- This cross-wise shaft takes torque from a mitre gear to a belt pulley inside a robot's wrist.
- Datum: outer face of the first bearing, distances along the axis.
- First ball bearing, bore 10 mm: 0 to 5. Loose spacer ring, bore 10.05 mm: 5 to 12.
- Mitre gear, D bore 12 mm with flat 5.2 mm from the axis: 12 to 22.5.
- A sleeve with a 13 mm bore turns round the shaft from 60 to 108. Its lip seal for 12 mm runs on the shaft from 108 to 111.
- Pulley, same D bore: 112 to 128.
- Second ball bearing, bore 10 mm, in a blind seat: 129 to 134. No press force may pass through its balls.
- Peak torque 3.8 N m; belt load up to 250 N.
- Shaft and sleeve turn against each other at up to 8,900 rpm, in grease.
- Yearly need: 300.

Gear, seal and pulley all take 12 mm, so the body is 12 mm from end to end and only the two bearing journals step down to 10 mm. The first step, at 12 mm from the datum, is the shoulder that the spacer ring works against. The far journal is 9.97 mm: it slips into the blind bearing with retaining compound.

Flats 0.8 mm deep under gear and pulley carry the torque. The second one starts at 112 mm, clear of the seal.

The load is small. The mitre gear's 295 N at peak, about 20 mm from the first bearing's middle, bends the flatted section to some 32 MPa. What wears is the seal's track, at π × 0.012 × 8,900 / 60 = 5.6 m/s. 42CrMo4 can be induction hardened there alone, to 55 HRC, and then plunge ground, so the rest stays easy to turn and mill.

The model, in FreeCAD:

```python
"""Lay shaft, along z. z = 0 is the apex of the mitre gear; the brief's datum, the first bearing's outer face, lies at z = -35."""

import FreeCAD as App
import Part
from FreeCAD import Vector

SLIP = 0.03
LEAD_IN = 0.5

FLAT = 0.8  # every D-shaped seat has a flat of this depth
PULLEY_LENGTH = 16
SMALL_BACK = 23
SMALL_FRONT = 12.5
BELT_FLOOR = -60
BELT_RIM = -94
LAY_SEAT = 30
SECOND_BELT = -BELT_FLOOR + PULLEY_LENGTH + 1


def cylinder(d, start, end):
    return Part.makeCylinder(d / 2, end - start, Vector(0, 0, start))


def flat(d, start, end):
    return Part.makeBox(FLAT + 0.5, 28, end - start, Vector(d / 2 - FLAT, -14, start))


def pulley_shaft(bearing, shoulder, seat):
    """A shaft across the wrist, from its bearing on the gear's side to the one beyond the pulley."""
    bottom, top = -bearing - 5, 5 - BELT_RIM
    shaft = cylinder(10, bottom, -shoulder).multiFuse([
        cylinder(12, -shoulder, -BELT_RIM),
        cylinder(10 - SLIP, -BELT_RIM, top),
    ]).removeSplitter()

    # a chamfer on each outer corner
    levels = [(5, bottom), (6, -shoulder), (6, -BELT_RIM), ((10 - SLIP) / 2, top)]
    corners = [
        e for e in shaft.Edges
        if isinstance(e.Curve, Part.Circle)
        and any(abs(e.Curve.Radius - r) < 1e-4 and abs(e.Curve.Center.z - z) < 1e-4 for r, z in levels)
    ]
    shaft = shaft.makeChamfer(LEAD_IN, corners)

    return shaft.cut([flat(12, -shoulder - 8, seat), flat(12, SECOND_BELT, 8 - BELT_RIM)])


result = pulley_shaft(LAY_SEAT, SMALL_BACK, -SMALL_FRONT)
Part.show(result)
```
